Design the piece that turns a 260 mm disc brush under a floor scrubber and lets go of it without tools.

- Datum: the brush's top face. The brush weighs 1 kg and has a steel plate there, 110 mm across and 2 mm thick, with a 44 mm bore and three 10 mm holes, 18 mm deep and open below, on an 84 mm circle.
- The gearmotor's shaft comes from above: 20 mm, with a 6 mm key 20 mm long. Its 28 mm shoulder is 27 mm above the datum and its end 1 mm above it.
- A centring cone with a 43.6 mm pilot is drawn up against the underside by an M8 screw in the shaft.
- Torque: 5.5 N m, 11 at peak.
- The brush must hang on when lifted, and drop when fixed pins, 100 mm from the axis, push it down 8 mm.
- The deck is 30 mm above the datum.
- Wet, with detergent. 600 a year.

Drive and hold are separate jobs here. Three 8 mm steel pins, pressed into 7.97 mm holes on the 84 mm circle, turn the brush; even if one pin takes the whole 11 N m, it sees 262 N. Three pockets between them, 12.1 mm wide and 5 mm deep in the underside, take magnets that hold the steel plate and give way when the brush is pushed.

The body is turned from aluminium, which stands water and mild detergent without a coat. A 110 mm flange matches the brush's plate and stays clear of the fixed pins. At 10 mm it is thick enough to leave 5 mm over the magnets.

A 40 mm boss brings the height to 27 mm, so the screw clamps the hub between shoulder and cone, and not against the shaft's end. The keyway is broached. At peak the key presses with 1,100 N on about 50 mm², 22 MPa, and 7.2 mm of wall remain behind it.

CAD program (build123d, mm):

```python
"""Brush hub."""

from build123d import *

DOWN = (Align.CENTER, Align.CENTER, Align.MAX)
CUT = Mode.SUBTRACT
LEAD_IN = 0.8
BRUSH_SHAFT = 20
BRUSH_KEY = 6
BRUSH_HUB = (110, 10, 40, 27)
DRIVE_PIN_R = 42
DRIVE_PIN_HOLE = 7.97
MAGNET = (12, 5)
BRUSH_KEYWAY = (BRUSH_KEY, BRUSH_SHAFT / 2 + 2.8)  # DIN 6885


def ring(diameter, count, start=0, z=0):
    return [Rot(0, 0, start + 360 * k / count) * Pos(diameter / 2, 0, z) for k in range(count)]


def lifted(places, by):
    return [place * Pos(0, 0, by) for place in places]


OVER = Rot(180, 0, 0)
DRIVE_PINS, MAGNETS = ring(2 * DRIVE_PIN_R, 3, 60), ring(2 * DRIVE_PIN_R, 3)


def outline(plane, corners):
    """A polygon on a plane; a corner with a third number is rounded to that radius."""
    with BuildSketch() as sketch:
        points = [c[:2] for c in corners]
        area = sum(a[0] * b[1] - a[1] * b[0] for a, b in zip(points, points[1:] + points[:1]))
        Polygon(*(points if area > 0 else points[::-1]), align=None)
        for x, y, *radius in corners:
            if radius and radius[0]:
                fillet(sketch.vertices().sort_by_distance((x, y, 0))[0], radius[0])
    return plane * sketch.sketch


def turned(corners):
    """Revolves a profile (radius, z) about z."""
    revolve(outline(Plane.XZ, corners), Axis.Z)


def block(x, y, z, mode=Mode.ADD):
    """A box between the pairs x, y and z."""
    with Locations((sum(x) / 2, sum(y) / 2, sum(z) / 2)):
        Box(*(abs(b - a) for a, b in (x, y, z)), mode=mode)


def drill(places, diameter, depth=12, start=1):
    """Holes under the places, begun a little outside."""
    with Locations(*lifted(places, start)):
        Cylinder(diameter / 2, depth + start, align=DOWN, mode=CUT)


def keyway(width, reach):
    block((0, reach), (-width / 2, width / 2), (0, 100), CUT)


with BuildPart() as hub:
    flange, thick, boss, high = BRUSH_HUB
    turned([(BRUSH_SHAFT / 2, 0), (flange / 2, 0), (flange / 2, thick), (boss / 2, thick), (boss / 2, high - LEAD_IN), (boss / 2 - LEAD_IN, high),
            (BRUSH_SHAFT / 2 + LEAD_IN, high), (BRUSH_SHAFT / 2, high - LEAD_IN)])
    keyway(*BRUSH_KEYWAY)
    drill(lifted(DRIVE_PINS, thick), DRIVE_PIN_HOLE)
    drill([p * OVER for p in MAGNETS], MAGNET[0] + 0.1, MAGNET[1])

result = hub.part
```
